A cleaning robot carries its lidar at the top front, and people will grab it there. Design the metal inside that mast.

Distances run forward from the front face of a steel bulkhead; heights are from the floor. The bulkhead ends at 791 mm and has M5 threads at 742 and 762 mm, 28 mm to each side. The lidar hangs by two M4 screws, one 32 mm behind the other. Its mounting face is centred 138 mm forward and 966 mm up, and rises 20 degrees toward the front. Two 3.5 mm screws that join the mast's plastic shells pass 108 mm forward, 955 mm up, 22 mm to each side. A front cover is screwed on from behind at 91 mm forward, 863 mm up, 37 mm to each side. The mast passes that cover's top through an opening 34 mm wide, in a wall between 877 and 880 mm. A lid latch's keeper sits 36 mm forward, on the 3 mm floor of a plastic tray that lies at 791 mm, with M5 screws 12 mm to each side, and pulls up with 300 N.

Load: 200 N horizontally at 1,000 mm. A 5 mm cable must pass, 101 mm forward. 1,500 a year.

The narrow opening at 877 mm sets the strength. I take one strip of 4.76 mm steel, 92 mm wide, and bend it three times: up the bulkhead, forward as a shelf for the latch keeper, up again, and forward through 70 degrees into the head.

From 871 mm up it narrows to 30 mm to pass the opening. There 200 N acts on a lever of 129 mm, so 26 N m bends a section of 113 mm³: 228 MPa. Mild steel S235 would be almost at its yield. C45 leaves a margin, at the price of wider bends, 8 mm inside.

In the head the strip widens again to 56 mm, for the two screws of the mast's shells, 44 mm apart; the lidar's screws lie on its middle line. The full width below carries the cover's screws 74 mm apart. The cable runs up in front of the strip, 7.5 mm clear of it at the opening. The 24 mm hole at 825 mm is spare, and 68 mm of metal beside it is ample.

Laser cutting and bending suit the volume, and powder coat keeps rust off. The laser hardens the edges of C45, so they must be ground at the three bends before bending, or they may crack there.

The part in FreeCAD (millimetres):

```python
"""Mast core. A bent strip from the bulkhead up through the mast into its head.

x runs to the rear, with the bulkhead's front face at x = -171; z is the height from the floor.
"""

import math
import FreeCAD as App
import Part
from FreeCAD import Vector

UP = Vector(0, 0, 1)
DOWN = Vector(0, 0, -1)
AHEAD = Vector(-1, 0, 0)
BEHIND = Vector(1, 0, 0)
SIDES = (-1, 1)
SIDE = App.Placement(Vector(), App.Rotation(Vector(1, 0, 0), 90))
FRONT = App.Placement(Vector(), App.Rotation(Vector(1, 1, 1), 120))
PLATE = 4.76
MAST_R = 8
CLEAR = {3: 3.4, 4: 4.5, 5: 5.5, 6: 6.6, 8: 9}
MAST_RISE = 20
HEAD = App.Placement(Vector(-277, 0, 925), App.Rotation(Vector(0, 1, 0), MAST_RISE))
LIDAR_U = -44
LIDAR_H = 28
MAST_X, MAST_LEG_Z, MAST_SCREW_U, MAST_SCREW_Y = -262, 786, -12, 22
NOSE_BOSS_Y, NOSE_BOSS_Z = 37, 863
BULKHEAD_X = -171
BULKHEAD_TOP = MAST_LEG_Z + PLATE


def cornered(corners):
    """The face inside corners (u, v, radius)."""
    points = [Vector(u, v, 0) for u, v, _ in corners]
    turns = []
    for k, point in enumerate(points):
        into = (point - points[k - 1]).normalize()
        onward = (points[(k + 1) % len(points)] - point).normalize()
        radius = corners[k][2]
        half = into.getAngle(onward) / 2
        reach = radius * math.tan(half)
        middle = point + (onward - into).normalize() * (radius * (1 / math.cos(half) - 1))
        turns.append((point - into * reach, middle, point + onward * reach))
    edges = []
    for k, turn in enumerate(turns):
        edges.append(Part.LineSegment(turns[k - 1][2], turn[0]).toShape())
        if corners[k][2]:
            edges.append(Part.Arc(*turn).toShape())
    return Part.Face(Part.Wire(edges))


def slab(corners, plane, start, end):
    """An outline on a plane, drawn out from start to end along the plane's normal."""
    face = cornered(corners)
    face.translate(Vector(0, 0, start))
    return face.extrude(Vector(0, 0, end - start)).transformed(plane.toMatrix())


def bores(places, d, depth, above=1):
    """Cylinders at places (point, way), where way points out of the work."""
    return [Part.makeCylinder(d / 2, depth + above, point - way * depth, way) for point, way in places]


def folded(points, thickness, radius):
    """Corners of a bent section: one face runs through the points, and the metal lies to the left of them."""
    points, near, far = [Vector(u, v, 0) for u, v in points], [], []
    for k, point in enumerate(points):
        into, onward = [(points[b] - points[b - 1]).normalize() for b in (max(k, 1), min(k + 1, len(points) - 1))]
        turn = round(into.cross(onward).z, 6)
        other = point + Vector(0, 0, 1).cross(into + onward) * (thickness / (1 + into.dot(onward)))
        near.append((point.x, point.y, turn and radius + thickness * (turn > 0)))
        far.append((other.x, other.y, turn and radius + thickness * (turn < 0)))
    return near + far[::-1]


def on_head(places):
    """Places given in the head's own frame."""
    return [(HEAD.multVec(point), HEAD.Rotation.multVec(way)) for point, way in places]


def under(u):
    point = HEAD.multVec(Vector(u, 0, LIDAR_H))
    return point.x, point.z


NOSE_SCREWS = [(Vector(MAST_X + PLATE, side * NOSE_BOSS_Y, NOSE_BOSS_Z), BEHIND) for side in SIDES]
MAST_SCREWS = [(Vector(MAST_SCREW_U, side * MAST_SCREW_Y, LIDAR_H), DOWN) for side in SIDES]
LIDAR_SCREWS = [(Vector(LIDAR_U + side * 16, 0, LIDAR_H + PLATE), UP) for side in SIDES]
KEEPER_SCREWS = [(Vector(-207, side * 12, BULKHEAD_TOP), UP) for side in SIDES]
MAST_BOLTS = [(Vector(BULKHEAD_X - PLATE, side * 28, z), AHEAD) for side in SIDES for z in (742, 762)]

knee_u = (MAST_X - under(0)[0]) / math.cos(math.radians(MAST_RISE))
path = [(BULKHEAD_X - PLATE, 732), (BULKHEAD_X - PLATE, MAST_LEG_Z), (MAST_X, MAST_LEG_Z), under(knee_u), under(-70)]
core = slab(folded(path[::-1], PLATE, MAST_R), SIDE, -46, 46)

cuts = [slab([(side * 15, 871, 2), (side * 60, 871, 0), (side * 60, 1050, 0), (side * 28, 1050, 0), (side * 28, 935, 0), (side * 15, 922, 0)], FRONT, -400, -240) for side in SIDES]
cuts += bores(MAST_BOLTS, CLEAR[5], PLATE + 1)
cuts += bores(NOSE_SCREWS, CLEAR[4], PLATE + 1)
cuts += bores([(Vector(MAST_X + PLATE, 0, 825), BEHIND)], 24, PLATE + 1)
cuts += bores(KEEPER_SCREWS, 5, PLATE + 1)
cuts += bores(on_head(LIDAR_SCREWS), CLEAR[4], PLATE + 1)
cuts += bores(on_head(MAST_SCREWS), 4.2, PLATE + 1)

result = core.cut(cuts).removeSplitter()
Part.show(result)
```
